Staff watch a picking robot through this hinged pane and open it to change trays. Positions are from the opening's middle and the floor. The opening is 1,160 mm wide, from a deck at 678 mm to a rail at 1,985 mm. Three hinges at 738, 1,330 and 1,926 mm take M6 pairs, 64 mm apart, 536 mm to the left. At 558 mm to the right are two switch keys (M4 pairs 24 mm apart, at 747 and 1,907 mm) and a lock tongue (M4 pair 32 mm apart, at 1,332 mm) that must resist a 1,000 N pull. A handle takes two M6 screws 140 mm apart around (500, 1,332) mm, and a kick strip three M5 at 733 mm height, at -360, 60 and 480 mm. A 100 g pouch may strike the pane at 10 m/s. The need is 25 a year.

The pane must be clear and must not shatter, so it is 6 mm polycarbonate; acrylic is more brittle. A flying pouch brings 0.5 x 0.1 x 10² = 5 J, to be confirmed by an impact test.

It measures 1,140 x 1,292 mm. That leaves 10 mm at each side and above the deck, and 5 mm at the top, for hinge play and swing. It weighs about 10.6 kg, light enough to need no frame.

The lock's pull tries to draw two flanged M4 heads, 9.4 mm across, through the sheet: 1,000 / (2 x 3.14 x 9.4 x 6) = 2.8 MPa in shear, which is low for this plastic. All fittings are screwed through plain clearance holes, so no thread is cut in the pane.

A router cuts the outline, with 4 mm corners, and every hole in one clamping on a vacuum table. The sheet's own faces stay clear.

CAD program (CadQuery, mm):

```python
"""Rear door, drawn flat: x runs from the opening's middle, and y is the height above the floor."""

import cadquery as cq

CLEAR = {3: 3.4, 4: 4.5, 5: 5.5, 6: 6.6, 8: 9, 10: 11, 16: 17.5}  # ISO 273 medium
HEAD_Z = 1985
HANDLE_PITCH = 140
GLASS = 6
DOOR_BOTTOM = 688
DOOR_EDGE = 570
KICK_HEIGHT = 90
KICK_SCREW_X = (-360, 60, 480)
HINGE_Z = (738, 1330, 1926)
HINGE_X = -572
HINGE_HOLE = 36
HINGE_PITCH = 64
DOOR_HANDLE_X = 500
DOOR_HANDLE_Z = 1332
SWITCH_Z = (747, 1907)
SWITCH_PITCH = 24
KEY_X = 558
STRIKE_PITCH = 32
BOTH = (-1, 1)
DOOR_HINGE_SCREWS = [(HINGE_X + HINGE_HOLE, z + s * HINGE_PITCH / 2) for z in HINGE_Z for s in BOTH]
DOOR_HANDLE_SCREWS = [(DOOR_HANDLE_X, DOOR_HANDLE_Z + s * HANDLE_PITCH / 2) for s in BOTH]
KICK_SCREWS = [(x, DOOR_BOTTOM + KICK_HEIGHT / 2) for x in KICK_SCREW_X]
KEY_SCREWS = [(KEY_X, z + s * SWITCH_PITCH / 2) for z in SWITCH_Z for s in BOTH]
STRIKE_SCREWS = [(KEY_X, DOOR_HANDLE_Z + s * STRIKE_PITCH / 2) for s in BOTH]

door = (
    cq.Workplane("XY")
    .box(2 * DOOR_EDGE, HEAD_Z - 5 - DOOR_BOTTOM, GLASS, centered=(True, False, False))
    .translate((0, DOOR_BOTTOM, 0))
    .edges("|Z")
    .fillet(4)
)
for size, screws in ((6, DOOR_HINGE_SCREWS + DOOR_HANDLE_SCREWS), (5, KICK_SCREWS), (4, KEY_SCREWS + STRIKE_SCREWS)):
    door = door.faces(">Z").workplane(origin=(0, 0, GLASS)).pushPoints(screws).hole(CLEAR[size])

result = door
```
